A robot's upper arm is a thin box tube, clamped sideways against the flange of its shoulder shaft. Something inside must stop the screws from crushing it. Datum: the shoulder axis at the tube's middle, x along the arm.

- Tube: 36 high and 16 wide inside, walls of 2. Its near end is open at x = −44, and the part goes in there.
- Shaft: a 24 mm spigot passes across the tube on the axis.
- Screws: four M5 across the tube, on a 34 circle at 45° to x.
- Torque through the joint: 24 N m, reversing.
- The tube's inside is not machined.
- 30 a year.

Friction must carry 24 N m: 24 / 0.017 / 4 = 353 N at each screw. With a friction of 0.15 that takes about 2.4 kN of clamping per screw, and 2 mm walls alone would bow under it.

A solid block of 6061 fills the tube there. It is milled 0.1 thinner than the tube is wide inside, so the walls close by only 0.1 before the block takes the load. One fixed thickness won't do, since an extruded tube's width strays by about 0.2: a block of 15.9 won't go into a tube of 15.8 inside, and at 16.2 the walls close by 0.3. So the inside width of each bar of tube is measured first, and its blocks are milled to suit, 15.7 to 16.1 thick, and kept with the tubes from that bar. The program takes the measured width as TUBE_IN. It stands at 16, for a tube true to size, which makes the block 15.9 thick. In height the block is 35.6, leaving 0.4 so that it slides in past an unmachined surface. It is 50 long, which puts 10 mm of metal beyond each screw hole.

The bore is 24.25, so the spigot locates in the tube's own holes and not in the block. The screws pass through 5.5 clearance holes. Flat bar is milled in two set-ups, with corners of 2.

The part in build123d (millimetres):

```python
"""Arm plug. x runs along the arm and z along the shoulder axis, from one face of the block: the tube's middle lies at half the block's thickness."""

import math
from typing import NamedTuple
from build123d import *

UP = (0, 0, 1)
UNDER = (Align.CENTER, Align.CENTER, Align.MAX)
PITCH = {3: 0.5, 4: 0.7, 5: 0.8, 6: 1.0, 8: 1.25, 12: 1.75}
CLEAR = {3: 3.4, 4: 4.5, 5: 5.5, 6: 6.6, 8: 9}


def sin(degrees):
    return math.sin(math.radians(degrees))


def cos(degrees):
    return math.cos(math.radians(degrees))


def turned(point, degrees):
    """A point turned about z."""
    x, y, *rest = point
    return (x * cos(degrees) - y * sin(degrees), x * sin(degrees) + y * cos(degrees), *rest)


def circle_of(count, across, z, first=45):
    return [turned((across / 2, 0, z), first + 360 * k / count) for k in range(count)]


class Holes(NamedTuple):
    """Like holes: their mouths, the way these look, size and depth. A tapped hole stands at its major diameter."""
    at: list
    out: tuple
    d: float
    depth: float
    kind: str = "drill"
    blind: bool = False
    sink: float = 0
    fine: float = 0

    @property
    def pitch(self):
        return self.fine or PITCH[self.d]

    @property
    def core(self):
        return 6.8 if (self.d, self.pitch) == (8, 1.25) else round(self.d - self.pitch, 2)

    @property
    def drilled(self):
        return self.depth + (3 * self.pitch if self.kind == "tap" and self.blind else 0)


ARM_H = 40
ARM_W = 20
ARM_WALL = 2
HUB_PCD = 34
HUB_SPIGOT = 24
TUBE_IN = ARM_W - 2 * ARM_WALL  # for a tube true to size: put in the inside width measured on each bar
PLUG = (50, ARM_H - 2 * ARM_WALL - 0.4, TUBE_IN - 0.1)  # keeps the tube from being crushed
PLUG_HOLES = Holes(circle_of(4, HUB_PCD, PLUG[2]), UP, CLEAR[5], PLUG[2])
PLUG_BORE = Holes([(0, 0, PLUG[2])], UP, HUB_SPIGOT + 0.25, PLUG[2])


def facing(at, out=UP, x=None):
    """A place whose z looks the given way."""
    return Location(Plane(at, x_dir=x, z_dir=out))


def drill(*sets):
    """Cuts sets of holes in the part that is being built."""
    for holes in sets:
        with Locations(*[facing(p, holes.out) for p in holes.at]):
            Cylinder(holes.d / 2, holes.depth, align=UNDER, mode=Mode.SUBTRACT)
            if holes.kind == "tap" and holes.blind:
                Cylinder(holes.core / 2, holes.drilled, align=UNDER, mode=Mode.SUBTRACT)
            if holes.sink:
                Cone(0, holes.sink / 2, holes.sink / 2, align=UNDER, mode=Mode.SUBTRACT)


def outline(points, radius=0, plane=Plane.XY, holes=()):
    """A sketch through corners, rounded, with round holes (diameter, centres)."""
    if sum(a[0] * b[1] - a[1] * b[0] for a, b in zip(points, [*points[1:], points[0]])) < 0:
        points = points[::-1]
    with BuildSketch(plane) as sketch:
        Polygon(*points, align=None)
        if radius:
            fillet(sketch.vertices(), radius)
        for d, centres in holes:
            with Locations(*centres):
                Circle(d / 2, mode=Mode.SUBTRACT)
    return sketch.sketch


def oblong(w, h, radius, z=0, at=(0, 0), holes=()):
    return outline([(x, y) for x, y in ((at[0] + i * w / 2, at[1] + j * h / 2) for i, j in ((1, 1), (-1, 1), (-1, -1), (1, -1)))], radius, Plane.XY.offset(z), holes)


def plug_outline():
    return oblong(*PLUG[:2], 2)


with BuildPart() as part:
    extrude(plug_outline(), PLUG[2])
    drill(PLUG_HOLES, PLUG_BORE)

result = part.part
```
